Design the end piece that carries the sealing face at the inlet and outlet of a gas line for chip-making tools. Each line has two, so we need 2,000 a year.

The joint is a 1/2 inch face seal: a soft metal gasket is squeezed between two equal faces on a 14.5 mm diameter circle. Measure everything back from that sealing plane. At 25.4 mm the piece meets a square tube end, 12.7 mm outside and 10.2 mm bore. Our orbital welding head needs 6.35 mm of round tube there.

A captive nut slides on from the tube side. Its floor has a 15.5 mm bore and pulls forward at 5 mm; ahead of the floor the nut's bore is 20.27 mm. A dust cap snaps behind the same shoulder.

The inlet is proofed at 26 bar. Argon, helium, nitrogen and oxygen pass, and may meet no rubber, grease, thread or metal rougher than Ra 0.4 µm.

The gasket is metal, so the face needs a narrow, hard contact. A round bead of 1 mm radius stands 0.4 mm proud on the 14.5 mm circle, and only its crest bites.

Head, collar and tube end are one piece of 316L, turned from bar and electropolished. The single joint is the butt weld at the back, where the piece has the tube's own 12.7 mm diameter and 10.2 mm bore. That straight end is 11.4 mm long, enough for the welding head.

The collar is 20.1 mm across and runs in the nut's 20.27 mm bore, which keeps the two in line. At 26 bar the gas pushes the joint apart with 2.6 × π/4 × 14.5² = 430 N. The nut bears on a ring from 15.5 to 20.1 mm, 129 mm², so pressure adds at most 3.3 MPa of bearing stress there.

Behind the collar a 15.2 mm neck fits the nut's floor with 0.15 mm all round, then tapers to the tube.

CAD program (CadQuery, mm):

```python
"""Gland."""

import cadquery as cq

TUBE_D = 12.7
TUBE_BORE = 10.2
BEAD_H = 0.4
BEAD_R = 1
END_BEAD = 14.5
GLAND_L, GLAND_HEAD, GLAND_NECK, COLLAR_D, COLLAR_BACK = 25.4, 18.8, 15.2, 20.1, 5


def bead(d):
    """The round sealing bead of a face seal, its crest at z = 0."""
    return (
        cq.Workplane("XZ")
        .moveTo(d / 2, -BEAD_R)
        .circle(BEAD_R)
        .revolve(360, (0, 0, 0), (0, 1, 0))
    )


gland = (
    cq.Workplane("XZ")
    .polyline([
        (TUBE_BORE / 2, -BEAD_H),
        (GLAND_HEAD / 2 - 0.5, -BEAD_H),
        (GLAND_HEAD / 2, -BEAD_H - 0.5),
        (GLAND_HEAD / 2, -3.7),
        (COLLAR_D / 2 - 0.2, -3.7),
        (COLLAR_D / 2, -3.7 - 0.2),
        (COLLAR_D / 2, -COLLAR_BACK),
        (GLAND_NECK / 2, -COLLAR_BACK),
        (GLAND_NECK / 2, -12),
        (TUBE_D / 2, -14),
        (TUBE_D / 2, -GLAND_L),
        (TUBE_BORE / 2, -GLAND_L),
    ])
    .close()
    .revolve(360, (0, 0, 0), (0, 1, 0))
    .union(bead(END_BEAD))
)

result = gland
```
